Background: the oil cylinder that balances a robot's arm works by pulling, so only the rod side of its piston is under pressure.
- Datum: the barrel's rear end.
- The barrel stands in sockets in two end blocks, with 458 between their floors. The rear socket is 64 deep, the front one 8. Both will be bored to the barrel's outside.
- Four M12 tie rods at the corners of a 92 by 48 rectangle clamp it lengthwise; it may be 80 across at most.
- The piston has a 63 mm seal and guide strips, and goes in from the front.
- Pressure at the front: 160 bar; a bursting disc opens at 210. The rear end is vented.
- The front joint must hold oil.
- 400 a year.

Cylinder tube in S355 with a 63 bore and 6 mm wall, 75 outside, stays inside the 80 limit. At 160 bar the bore sees 16 × (37.5² + 31.5²) / (37.5² − 31.5²) = 93 MPa.

The front end is weaker. A groove for a 2 mm O-ring, 1.6 deep, runs round the outside close to the end, and inside it a cone opens the bore by 1.5 over 4.5 mm so that the piston seal isn't cut on its way in. About 3.7 mm of wall is left between them: 16 × 32.2 / 3.7 = 139 MPa, or 183 when the disc opens. That is still only about half of yield, and the end block's socket backs it up.

The rear end needs no seal and stays plain. The outside is made 0.04 under size to slide into both sockets. A drawn tube's outside can be some tenths of a millimetre off, too much for that fit and for the O-ring, so the barrel starts as a tube with a thicker wall. Outside, ends and groove are turned, the bore is honed for the seal, and the outside is blackened.

CAD program (CadQuery, mm):

```python
"""Balancer barrel."""

import cadquery as cq

PLAY = 0.04  # comes off the outside diameter, so that the barrel slides into both sockets
BARREL_D = 75
BARREL_BORE = 63
BARREL_L = 458
SEAL_LEAD = (1.5, 4.5)  # the cone over which the piston seal is pushed into the barrel: on the radius, along the bore
CORD_GROOVE, CORD_AT = (1.6, 2.65), 3.8  # ISO 3601 groove for a 2 mm cord, squeezed 20%, and its middle from the end


def cord_groove(d, z, groove=CORD_GROOVE):
    """The ring to cut from a bar of diameter d for a cord with its middle at z."""
    return (
        cq.Workplane("XY", origin=(0, 0, z - groove[1] / 2))
        .circle((d + 1) / 2)
        .circle(d / 2 - groove[0])
        .extrude(groove[1])
    )


seal_lead = (
    cq.Workplane("XZ")
    .polyline([
        (0, BARREL_L - SEAL_LEAD[1]),
        (BARREL_BORE / 2, BARREL_L - SEAL_LEAD[1]),
        (BARREL_BORE / 2 + SEAL_LEAD[0], BARREL_L),
        (0, BARREL_L),
    ])
    .close()
    .revolve(360, (0, 0), (0, 1))
)

barrel = (
    cq.Workplane("XY")
    .circle((BARREL_D - PLAY) / 2)
    .extrude(BARREL_L)
    .edges("%CIRCLE")
    .chamfer(0.5)
    .faces(">Z")
    .workplane(origin=(0, 0, BARREL_L))
    .hole(BARREL_BORE)
    .cut(cord_groove(BARREL_D, BARREL_L - CORD_AT))
    .cut(seal_lead)
)

result = barrel
```
